Design the front end of a servo motor: it bolts the motor to a machine and carries the front bearing. Depths run back from the mounting face.
- Machine: 60 mm square flange; pilot 50 h7, 3 high, into bores that may be sharp-edged; four M5 socket screws on a 70 mm circle, fitted from behind.
- Shaft: 14 mm, turning, no rubbing seal.
- Bearing: outer ring 35 mm, from 0.5 to 11.5 mm deep, free to slide. A wave washer, 34 x 28 mm, presses it from the front in a gap of 1.25 mm.
- Motor body: face at 11.5 mm, bore 52 mm, with a 1 mm O-ring in a step 1.3 mm long.
- Four M3 tie bolts at (-16, 25.75) and its quarter turns; tips at 3.4 mm.
- The potted winding begins at 12 mm, inside a 49 mm circle; from 14.9 mm on it fills the body's bore.

The bearing brings 335 N radially. Expect 100 °C. 20,000 a year.

Ears, hub and spigot are one die casting in A380; only seats and joint faces are then turned. The pilot is 50 h7 with a 0.2 mm undercut at its root, so a sharp-edged bore still seats on the face.

The bearing bore is 35 H7, which lets the ring slide. Its floor lies 0.75 mm ahead of the mounting face and gives the washer its 1.25 mm gap. The shaft passes with 0.25 mm of clearance all round.

The ears are 6 mm thick. Behind them the corners are cut away in channels of 4.5 mm radius for the M5 heads. A trough round the 40.6 mm hub saves metal and keeps the walls even for casting.

The M3 holes are blind, so the mounting face stays closed. Thread starts 3 mm below the joint, and each bolt engages 5.1 mm of it. The rear spigot is 51.97 mm, 0.03 under the body's bore.

CAD program (FreeCAD, mm):

```python
"""Flange."""

import FreeCAD as App
import Part
from FreeCAD import Vector
from math import radians, sin, sqrt, tan

SIDE = 60
HALF = SIDE / 2
FRAME_AT = 11.5
EAR_T, EAR_R = 6, 3.5
PILOT_D, PILOT_H = 50, 3  # 60 mm servo flange: pilot 50 h7
ROOT_DEPTH, ROOT_W, ROOT_RAMP = 0.2, 0.4, 0.6  # undercut at the pilot's root, after DIN 509 E
BOLT_CIRCLE, BOLT_HOLE = 70, 5.5  # 60 mm servo flange: four M5 bolts
BOLT_XY = BOLT_CIRCLE / 2 / sqrt(2)
CHANNEL_R, LIP_R = 4.5, 2  # corner channels, which clear an M5 socket head
SEAM = 0.3  # cast chamfer at each joint
PORT = (16, 25.75)  # a screw's way through the ribs beside the channels
STOCK = 0.4  # machining stock on the die castings
SKIN_DRAFT, CORE_DRAFT, PIN_DRAFT = 1, 2, 3
CAST_R = 0.8
LEAD_IN = 0.5
SLIP = 0.03  # play of a spigot, taken off the spigot
SPIGOT_L = 3
FRONT_BORE = 52
RIB_CORE_D = 4.2  # cored holes that lighten the ribs
FRONT_BEARING = (15, 35, 11)
FRONT_BEARING_AT = FRAME_AT - FRONT_BEARING[2]
WAVE_GAP = 1.25
WASHER_AT = FRONT_BEARING_AT - WAVE_GAP
FLANGE_HUB_D, FLANGE_RIM_ID, FLANGE_FLOOR, SHAFT_GAP = 40.6, 50, 2.5, 0.25
FLANGE_LEAD_DEPTH = 3
FLANGE_CORE_DEPTH = 8
TIE_DRILL_DEPTH = 9.8
SHAFT_D = 14

UP, DOWN = Vector(0, 0, 1), Vector(0, 0, -1)


def slope(angle):
    return tan(radians(angle))


def pinwheel(x, y):
    """A point and its three copies at quarter turns."""
    return [(x, y), (-y, x), (-x, -y), (y, -x)]


COVER_SCREWS = pinwheel(*PORT)  # screws at the motor's rear, which end far short of the flange; here these are only blind lightening holes
TIE_BOLTS = pinwheel(-PORT[0], PORT[1])
MOUNTING_HOLES = pinwheel(BOLT_XY, BOLT_XY)


def outline(corners, placement):
    """A polygon; a corner's third number is its radius."""
    points = [Vector(c[0], c[1], 0) for c in corners]
    runs = []  # each corner as one point, or as the three points of its arc
    for i, corner in enumerate(corners):
        p = points[i]
        if len(corner) == 2:
            run = [p]
        else:
            radius = corner[2]
            a = (points[i - 1] - p).normalize()
            b = (points[(i + 1) % len(points)] - p).normalize()
            half = a.getAngle(b) / 2
            reach = radius / tan(half)
            middle = (a + b).normalize() * (radius / sin(half) - radius)
            run = [p + a * reach, p + middle, p + b * reach]
        runs.append([placement.multVec(v) for v in run])
    edges = []
    for i, run in enumerate(runs):
        edges.append(Part.LineSegment(runs[i - 1][-1], run[0]).toShape())
        if len(run) == 3:
            edges.append(Part.Arc(*run).toShape())
    return Part.Wire(edges)


def level(z):
    return App.Placement(Vector(0, 0, z), App.Rotation())


def revolved(corners):
    """A polygon of (radius, z), revolved about Z."""
    upright = App.Placement(Vector(0, 0, 0), App.Rotation(Vector(1, 0, 0), 90))
    return Part.Face(outline(corners, upright)).revolve(Vector(0, 0, 0), UP, 360)


def ear_corners(inset=0):
    """The ears' section: a rounded square."""
    return [(x, y, EAR_R - inset) for x, y in pinwheel(HALF - inset, HALF - inset)]


def body_corners(inset=0):
    """The housing's section: a square with a channel along each corner."""
    flat, wall = HALF - inset, BOLT_XY - CHANNEL_R - inset
    corner = [(flat, wall, LIP_R - inset), (wall, wall, CHANNEL_R + inset), (wall, flat, LIP_R - inset)]
    return [(*pinwheel(x, y)[k], r) for k in range(4) for x, y, r in corner]


def body_sections(*levels):
    """The housing's section at each (z, inset), to be lofted."""
    return [outline(body_corners(inset), level(z)) for z, inset in levels]


def cored_holes(places, z, d, depth):
    """Drafted pins that go down from z."""
    return [Part.makeCone(d / 2, d / 2 - depth * slope(PIN_DRAFT), depth, Vector(x, y, z), DOWN) for x, y in places]


SWING_R = 43  # just beyond the flange's corners
FLANGE_FRONT = [(SHAFT_D / 2 + SHAFT_GAP, -PILOT_H), (PILOT_D / 2 - LEAD_IN, -PILOT_H), (PILOT_D / 2, LEAD_IN - PILOT_H),
                (PILOT_D / 2, -ROOT_W - ROOT_RAMP), (PILOT_D / 2 - ROOT_DEPTH, -ROOT_W), (PILOT_D / 2 - ROOT_DEPTH, 0), (SWING_R, 0)]
FLANGE_SPIGOT_R = (FRONT_BORE - SLIP) / 2
FLANGE_REAR = [(SWING_R, FRAME_AT), (FLANGE_SPIGOT_R, FRAME_AT), (FLANGE_SPIGOT_R, FRAME_AT + SPIGOT_L - LEAD_IN),
               (FLANGE_SPIGOT_R - SEAM, FRAME_AT + SPIGOT_L), (FLANGE_HUB_D / 2, FRAME_AT + SPIGOT_L)]
FLANGE_BORE = [(FRONT_BEARING[1] / 2 + 2 * LEAD_IN, FRAME_AT + LEAD_IN), (FRONT_BEARING[1] / 2, FRAME_AT - LEAD_IN),
               (FRONT_BEARING[1] / 2, WASHER_AT), (SHAFT_D / 2 + SHAFT_GAP, WASHER_AT)]


def flange_casting():
    """Parts at the back of the ears."""
    front, seam, rear = -PILOT_H - STOCK, FRAME_AT + STOCK, FRAME_AT + SPIGOT_L + STOCK
    lean, pin = slope(CORE_DRAFT), slope(PIN_DRAFT)
    skin = (FRAME_AT - SEAM - EAR_T) * slope(SKIN_DRAFT)
    pilot, spigot, seat, eye = PILOT_D / 2 + STOCK, FRONT_BORE / 2 + STOCK, FRONT_BEARING[1] / 2 - STOCK, SHAFT_D / 2 - STOCK
    foot = spigot + 2 * CAST_R
    ears = Part.makeLoft([outline(ear_corners(), level(EAR_T)),
                          outline(ear_corners((EAR_T + STOCK) * slope(SKIN_DRAFT)), level(-STOCK))], True, True)
    body = Part.makeLoft(body_sections((EAR_T, 0), (FRAME_AT - SEAM, skin), (seam, skin + SEAM + STOCK)), True, True)
    core = revolved([(0, front), (pilot, front), (pilot + PILOT_H * pin, -STOCK, CAST_R), (foot, -STOCK),
                     (foot, seam), (spigot + SPIGOT_L * pin, seam, CAST_R), (spigot, rear), (0, rear)])
    casting = ears.fuse(body).removeSplitter().fuse(core).removeSplitter()
    # bearing seat, and the trough round its hub
    casting = casting.cut(revolved([
        (0, front), (eye - PILOT_H * pin, front), (eye, WASHER_AT + STOCK),
        (seat - (FRAME_AT - WASHER_AT) * lean, WASHER_AT + STOCK, CAST_R), (seat, FRAME_AT), (FLANGE_HUB_D / 2, FRAME_AT),
        (FLANGE_HUB_D / 2 + (FRAME_AT - FLANGE_FLOOR) * pin, FLANGE_FLOOR, CAST_R),
        (FLANGE_RIM_ID / 2 - (rear - FLANGE_FLOOR) * pin, FLANGE_FLOOR, CAST_R), (FLANGE_RIM_ID / 2, rear), (0, rear)]))
    casting = casting.cut(cored_holes(COVER_SCREWS, seam, RIB_CORE_D, FLANGE_CORE_DEPTH))
    return casting.cut(cored_holes(TIE_BOLTS, seam, RIB_CORE_D, FLANGE_LEAD_DEPTH + STOCK))


flange = flange_casting().common(revolved(FLANGE_FRONT + FLANGE_REAR + FLANGE_BORE))
flange = flange.cut([Part.makeCylinder(BOLT_HOLE / 2, EAR_T, Vector(x, y, 0)) for x, y in MOUNTING_HOLES])
flange = flange.cut([Part.makeCylinder(3 / 2, TIE_DRILL_DEPTH, Vector(x, y, FRAME_AT), DOWN) for x, y in TIE_BOLTS])  # M3

result = flange.removeSplitter()
Part.show(result)
```
